A doll's quilt is sewn from two of these covers round 32 g of loose polyester fibre, so 20,000 are needed a year, and children will pull it about and want it washed. It lies between side rails 258 mm apart; measured from the inner faces of the foot posts, the pillow's near edge is 339.5 mm away, and the quilt should just lap on to it.

The bed gives the outline. At 257 mm the quilt fills the width with 1 mm to spare, so it covers the base from rail to rail, though it has nothing to tuck in. At 351 mm long, starting 1.5 mm from the posts, it laps about 13 mm on to the pillow.

Each cover rises 12 mm above the seam, so the filled quilt is 24 mm thick at the middle and thins to a soft edge of 2 mm a side.

The cover is 0.5 mm cloth, cut as a flat rectangle. Filling draws it in: climbing the 2 mm edges and crossing the crown takes up about 7 mm of cloth across and 6 mm along. So the seam is sewn at 264 x 357 mm for the quilt to fill out to 257 x 351 mm, and the cloth is cut with 10 mm more all round, at 284 x 377 mm. That allowance is turned in at the seam, where it keeps the cut edge out of reach. The filling gives the cloth its curve, so no shaped panels or darts are needed, and both covers come from one pattern.

The model, in FreeCAD:

```python
"""Quilt cover. The origin is at its middle, in the plane of the seam, 177 mm from the inner faces of the foot posts; the pillow lies toward +y."""

import math
import FreeCAD as App
import Part
from FreeCAD import Vector

CLOTH, SEAM = 0.5, 10
QUILT = (257, 351, 12)
SEAM_ROLL = 2


def cushion(width, length, height, roll=SEAM_ROLL):
    """Half a cushion above its seam."""
    # poles, net: place from edge to edge (-1 to 1); bulge: share of the crown there
    net = (-1, -0.95, -0.5, 0.5, 0.95, 1)
    bulge = (0, 1, 1, 1, 1, 0)
    n = len(net) - 1
    crown = (height - roll) / (1 - 2 ** (2 - len(net))) ** 2

    poles = [
        [Vector(u * width / 2, v * length / 2, roll + crown * bu * bv) for v, bv in zip(net, bulge)]
        for u, bu in zip(net, bulge)
    ]
    surface = Part.BSplineSurface()
    surface.buildFromPolesMultsKnots(
        poles, (n + 1, n + 1), (n + 1, n + 1), (0.0, 1.0), (0.0, 1.0), False, False, n, n
    )
    top = surface.toShape()

    x, y = width / 2, length / 2
    base = Part.Face(
        Part.makePolygon([Vector(-x, -y, 0), Vector(x, -y, 0), Vector(x, y, 0), Vector(-x, y, 0), Vector(-x, -y, 0)])
    )

    # the upright sides hang from the edges of the top
    sides = []
    for edge in top.Edges:
        a, b = [vertex.Point for vertex in edge.Vertexes]
        c, d = Vector(b.x, b.y, 0), Vector(a.x, a.y, 0)
        sides.append(Part.Face(Part.Wire([edge, Part.makeLine(b, c), Part.makeLine(c, d), Part.makeLine(d, a)])))

    shell = Part.Shell([top, base] + sides)
    shell.sewShape()
    return Part.Solid(shell)


def room(width, length, height):
    """The inside of one cover, whose seam allowance is turned in."""
    inset = CLOTH / math.sqrt(2)
    inside = cushion(width - 2 * inset, length - 2 * inset, height - 2 * CLOTH, SEAM_ROLL - CLOTH - inset)
    opening = Part.makeBox(
        width - 2 * SEAM, length - 2 * SEAM, CLOTH, Vector(SEAM - width / 2, SEAM - length / 2, 0)
    )
    return opening.fuse(inside.translated(Vector(0, 0, CLOTH)))


size = QUILT

result = cushion(*size).cut(room(*size))
Part.show(result)
```
